If the software limits of a robot arm's upright axis fail, a dog on the turning part runs into a fixed steel horn. This part softens that blow, from either direction.

The horn is a round post, 20 mm across and 15 mm high, with a 1 mm radius at its root. It stands on a flat steel block, parallel to the axis and 142 mm from it. Heights count from that flat. The dog is 14 mm wide and reaches from 2 mm up to the underside of the arm's brim, at 18 mm. A turning wall passes 17 mm from the horn's centre, on the side toward the axis.

The arm must swing ±170° freely; at 180° the dog and the horn would coincide. The drive's peak torque of 2,450 Nm gives 2,450 / 0.142 = 17 kN at the horn, which is built to carry it. Dust, splashes and 0 to 45 °C are normal. One per arm, 400 arms a year.

A plain ring round the horn meets the dog equally well from both sides. It is polyurethane, which resists tearing, and a small two-part mould presses it.

The ring is 30 mm across. The dog's side then touches it when the horn's centre is 15 + 7 = 22 mm from the dog's midplane, at asin(22 / 142) = 8.9° from the horn. That is 171° of swing, just past the working range.

About 5 mm of rubber lies between dog and horn. It can't carry the full blow: 17,000 N on some 20 × 13 mm is over 60 MPa. It softens the first contact, then squeezes down and leaves the load to the steel.

The bore is 19.7 mm, so the ring grips the 20 mm horn without glue or screws. It is as high as the horn, 15 mm, and the brim 3 mm above stops it from climbing off. A 1 mm chamfer at the foot of the bore clears the horn's root radius, so the ring sits flat.

CAD program (FreeCAD, mm):

```python
"""J1 buffer."""

import FreeCAD as App
import Part
from FreeCAD import Vector

J1_STOP_HORN_D, J1_STOP_HORN_HIGH, J1_STOP_HORN_ROOT = 20, 15, 1
J1_BUFFER_D, J1_BUFFER_TIGHT = 30, 0.3


def sleeve(bore, outside, long):
    ring = Part.makeCylinder(outside / 2, long)
    return ring.cut(Part.makeCylinder(bore / 2, long))


bore = J1_STOP_HORN_D - J1_BUFFER_TIGHT
buffer = sleeve(bore, J1_BUFFER_D, J1_STOP_HORN_HIGH)
lead_in = Part.makeCone(bore / 2 + J1_STOP_HORN_ROOT, bore / 2, J1_STOP_HORN_ROOT)
buffer = buffer.cut(lead_in)

result = buffer
Part.show(result)
```
